Each port of a laboratory vacuum manifold is a screw valve: a stem with a conical tip closes a bore in the port's body. Needed: the seat between them, 24,000 a year. Heights are from the floor of the body's counterbore.

- Body, polypropylene: counterbore 5.9 mm, straight to 6.9 mm up; a 2.2 mm outlet in its floor. The seat goes in from above through an M7 x 0.75 thread, about 6.2 mm between crests.
- Stem, polypropylene, when shut: 60° cone from 1.4 mm diameter at 1.0 to 3.4 mm at 2.7; a 1 mm hole right across at 3.8; a smooth 4.3 mm land from 5.4 to 8.3, where its thread starts.
- Shutting takes 150 N mm at most. One turn back, the passage has at least the area of a 1 mm hole.
- Sample stays out of the thread, and the stem holds any setting over three turns.
- The seat stays put as the stem turns.
- 68 kPa of vacuum; water, methanol, ethanol, acetonitrile; 5 to 40 °C.

One piece has to seal the cone, keep the thread dry and hold the stem by friction, so I make it a cup. PTFE stands all the liquids and yields enough to seal under finger torque. It can't be injection moulded like ordinary plastics, so the cup is turned from rod, with cone and bore cut in one chucking.

A 60° cone above the 2.2 mm outlet matches the stem's. One turn lifts the stem 0.75 mm and opens a gap of 0.75 x sin 30° = 0.375 mm, about 2 mm² round the outlet against the 0.79 needed.

Above the stem's cross hole, the 4.2 mm bore grips the 4.3 mm land. The grip lasts for 2.3 mm of lift, or three turns.

The outside is 6.0 mm, 0.1 tight in the counterbore, yet it passes the thread's crests. It grips on a larger diameter and over more length than the stem's land does, so the cup stays still. Its height of 8 mm stops 0.3 short of the stem's thread. Small lead-ins at both ends ease the two press fits.

The model, in CadQuery:

```python
"""Port seat."""

from math import radians, tan
import cadquery as cq

PRESS = 0.1  # interference between plastic pieces, on the diameter
PORT_BORE = 2.2
SEAT_D = 5.9
SEAT_H = 8
SEAT_LEAD = 0.3
SEAT_FLOOR, SEAT_ANGLE = 1.7, 60
SLEEVE_D = 4.2  # the cup's wall grips the stem above its side hole: it keeps the thread dry, and holds the setting


def section(*points):
    """Half section of a round piece, from (diameter, z) points."""
    return cq.Workplane("XZ").polyline([(d / 2, z) for d, z in points]).close()


def point_depth(d, angle):
    return d / 2 / tan(radians(angle / 2))


SEAT_APEX = SEAT_FLOOR - point_depth(PORT_BORE, SEAT_ANGLE)
SLEEVE_PROFILE = [(SLEEVE_D + SEAT_LEAD, SEAT_H), (SLEEVE_D, SEAT_H - SEAT_LEAD),
                  (SLEEVE_D, SEAT_APEX + point_depth(SLEEVE_D, SEAT_ANGLE)), (PORT_BORE, SEAT_FLOOR)]
SEAT_PROFILE = [(SEAT_D + PRESS - 2 * SEAT_LEAD, 0), (SEAT_D + PRESS, 2 * SEAT_LEAD), (SEAT_D + PRESS, SEAT_H)]

seat = section((PORT_BORE, 0), *SEAT_PROFILE, *SLEEVE_PROFILE).revolve(360, (0, 0, 0), (0, 1, 0))

result = seat
```
